In a dancing toy, a crank turns at 15 rpm and moves a sliding plate up and down by 10 mm, through two spring legs that close on its pin.

Datum: the crank's axis, and a plane 0.4 mm in front of the gear case, z = 0, with z pointing away from the case.
- Drive: a square steel shaft, 2.5 mm, ending at z = 2.0. A gear hub on it ends at z = -3.2 and may serve as a stop.
- The case has a 5.8 mm bearing bore from z = -3.1 to -0.4.
- The plate's back is at z = 3.0. Its window is 15 mm wide.
- The spring legs are of 1.4 mm wire, 4.6 mm apart, with their centres at z = 6.3 and 12.1.
- Each leg can press with up to 30 N when a limb is held. The torque is then 0.15 N m.
- Free room ends at z = 17.
- 200,000 a year.

The pin slides on spring wire and the journal turns in the case, so the crank is acetal, which runs well on both. Disc, pin and journal are one moulding.

Half the stroke gives the 5 mm throw. The pin is 4.6 mm thick at its foot, the gap between the legs. It stands 13.5 mm off the disc and so passes the outer leg by 3 mm. That leg presses 9.7 mm above the disc: 30 × 9.7/9.55 = 30 MPa at the foot, about half of acetal's yield. A sharp corner between pin and disc would raise the stress there about 2.5 times, to 75 MPa, past the yield of some 65 MPa, and limbs held again and again might crack the pin off. So the foot has a 0.5 mm fillet: the peak is about 1.8 × 30 = 54 MPa, and the fillet ends at z = 2.9, still behind the plate. A tapered hole cores the pin from its tip and costs little strength, since it is at most 1.8 mm wide.

The disc has 8 mm radius and is 2.4 mm thick, which leaves 0.6 mm to the plate. A 5.6 mm journal reaches back to the gear's hub and stops there. The square bore is 0.05 mm tight on the shaft, with a lead-in for pressing.

The model, in build123d:

```python
"""Crank. The back of its disc is z = 0, and its pin stands on +y."""

import math
from build123d import *

DRAFT = 0.6
CASE_HALF = 9.3
LEAD_IN = 0.3
SQUARE = 2.5
THROW = 5
CRANK_R = 8
CRANK_T = 2.4
CRANK_PIN_D = 4.6
CRANK_PIN_LENGTH = 13.5
CRANK_PIN_FILLET = 0.5  # at the pin's foot; it ends behind the slider's plate
JOURNAL_D = 5.6
BEVEL_HUB = (-6.4, 1.6)
CRANK_JOINT = BEVEL_HUB[0] - 0.1
CRANK_BACK = -CASE_HALF - 0.4


def block(xs, ys, zs):
    return Solid.make_box(*(abs(b - a) for a, b in (xs, ys, zs)), Plane((min(xs), min(ys), min(zs))))


def tapered(d, z0, z1, x=0):
    """A round along z, d across at z0, that narrows toward z1 by the draft."""
    length = abs(z1 - z0)
    return Solid.make_cone(d / 2, d / 2 - length * math.tan(math.radians(DRAFT)), length, Plane((x, 0, z0), z_dir=(0, 0, z1 - z0)))


def mouth(d, z, way, size=LEAD_IN):
    """The lead-in of a bore along z, at its end that looks up (1) or down (-1)."""
    return Solid.make_cone(d / 2 + size, d / 2 - 0.1, size + 0.1, Plane((0, 0, z), z_dir=(0, 0, -way)))


def square_bore(start, end):
    """A tight seat of the crank shaft, with a lead-in at its start."""
    half, way = (SQUARE - 0.05) / 2, math.copysign(1, start - end)
    return [block((-half, half), (-half, half), (start, end)), mouth(2 * half, start, way, 0.6)]


with BuildPart() as crank:
    Cylinder(CRANK_R, CRANK_T, align=(Align.CENTER, Align.CENTER, Align.MIN))
    with Locations((0, THROW)):
        add(tapered(CRANK_PIN_D, CRANK_T, CRANK_T + CRANK_PIN_LENGTH))
    # of the circles, only the pin's tip is smaller than its foot
    fillet(crank.edges().filter_by(GeomType.CIRCLE).sort_by(SortBy.RADIUS)[1], CRANK_PIN_FILLET)
    chamfer(crank.faces().sort_by(Axis.Z)[-1].edges(), 0.8)
    Cylinder(JOURNAL_D / 2, CRANK_JOINT - CRANK_BACK, align=(Align.CENTER, Align.CENTER, Align.MAX))
    chamfer(crank.faces().sort_by(Axis.Z)[0].edges(), LEAD_IN)
    add(square_bore(CRANK_BACK - CRANK_JOINT, CRANK_T), mode=Mode.SUBTRACT)
    with Locations((0, THROW)):
        add(tapered(1.8, CRANK_T + CRANK_PIN_LENGTH, CRANK_T + 1), mode=Mode.SUBTRACT)

result = crank.part
```
